Two 688 bearings (8 × 16 × 5) need a common holder in a robot's wrist. They support a 10 mm shaft with a bevel gear overhung at its rear.

Zero is the rear face of the reducer's fixed ring; all distances run backwards. The surrounding nose has a 50 mm bore down to 8.5 mm. From 12.5 mm on, the room is only 30 mm across. Bearings lie at 5 to 10 mm and 27.5 to 32.5 mm, and the bevel starts directly behind. The wave generator's hub, 14.6 mm across, reaches back to 4 mm and turns at 4,170 rpm.

Six M3 screws on a 44 mm circle come from behind, pass through the ring and enter the nose. The bevel puts about 50 N sideways at 38 mm. Grease must be able to pass from the gear room to the reducer. Make 300 a year.

The overhung gear loads the nearer bearing with 50 × 30.5 / 22.5 = 68 N, so alignment matters more than strength. One turned piece holds both bearings on one axis. I choose 7075-T6, which is light and keeps firm seats in thin walls.

A flange of 49.97 mm centres in the nose and clamps the reducer's ring with the same six screws, through 3.4 mm holes. It is 8 mm thick. A 38 mm recess in its front, 5 mm deep, clears the generator's hub and leaves a 3 mm web.

Behind it a sleeve of 24 mm runs to the rear bearing, with 4 mm of wall round each seat and 3 mm of space to the housing for grease. The seats are bored to 15.99 mm, one from each end, and the 14 mm bore between them forms both shoulders. Three holes on a 31 mm circle through the web let the grease on into the reducer.

The model, in CadQuery:

```python
"""Bearing carrier.

Z runs forward along the shaft. The ring's rear face, the brief's zero, is at z = 42.5, and the carrier's rear end at z = 10.
"""

import cadquery as cq

LEAD_IN = 0.5
SMALL_LEAD_IN = 0.3
SLIP = 0.03
SEAT_FIT = 0.01
CLEARANCE = 3.4
BEVEL_BACK = 10
SHAFT_BEARING = 16
BALL_WIDTH = 5
SHAFT_BEARING_BORE = SHAFT_BEARING - SEAT_FIT
SPINDLE_BACK = 67
CUP_RING = 50
CUP_LENGTH = 24.5
CUP_ROOM = 38
CUP_HUB = 4
CUP_SCREWS = 44  # bolt circle diameters
CARRIER_WAYS = 31

BEVEL_BEARING_END = BEVEL_BACK + BALL_WIDTH
CUP_MOUTH = SPINDLE_BACK - CUP_LENGTH
CUP_HUB_BACK = CUP_MOUTH - CUP_HUB
NOSE_BEARING = CUP_HUB_BACK - 1 - BALL_WIDTH
NOSE_BEARING_END = NOSE_BEARING + BALL_WIDTH
CARRIER_BACK = CUP_MOUTH - 8

body_r = 24 / 2
flange_r = (CUP_RING - SLIP) / 2
seat_r = SHAFT_BEARING_BORE / 2
bore_r = 14 / 2
room_r = CUP_ROOM / 2
c = SMALL_LEAD_IN

# Half the section, with a lead-in on each square edge that stands out
carrier = (
    cq.Workplane("XZ")
    .polyline([
        # outside, from the rear end forward
        (body_r - c, BEVEL_BACK),
        (body_r, BEVEL_BACK + c),
        (body_r, CARRIER_BACK),
        (flange_r - LEAD_IN, CARRIER_BACK),
        (flange_r, CARRIER_BACK + LEAD_IN),
        (flange_r, CUP_MOUTH - LEAD_IN),
        (flange_r - LEAD_IN, CUP_MOUTH),
        # inside, back to the rear end
        (room_r + c, CUP_MOUTH),
        (room_r, CUP_MOUTH - c),
        (room_r, NOSE_BEARING_END),
        (seat_r + c, NOSE_BEARING_END),
        (seat_r, NOSE_BEARING_END - c),
        (seat_r, NOSE_BEARING),
        (bore_r + c, NOSE_BEARING),
        (bore_r, NOSE_BEARING - c),
        (bore_r, BEVEL_BEARING_END + c),
        (bore_r + c, BEVEL_BEARING_END),
        (seat_r, BEVEL_BEARING_END),
        (seat_r, BEVEL_BACK + c),
        (seat_r + c, BEVEL_BACK),
    ])
    .close()
    .revolve(360, (0, 0, 0), (0, 1, 0))
)

flange_back = cq.Workplane("XY", origin=(0, 0, CARRIER_BACK))
screw_holes = (
    flange_back.polarArray(CUP_SCREWS / 2, 0, 360, 6)
    .circle(CLEARANCE / 2)
    .extrude(CUP_MOUTH - CARRIER_BACK)
)
way_holes = (
    flange_back.polarArray(CARRIER_WAYS / 2, 30, 360, 3)
    .circle(CLEARANCE / 2)
    .extrude(NOSE_BEARING_END - CARRIER_BACK)
)

result = carrier.cut(screw_holes).cut(way_holes)
```
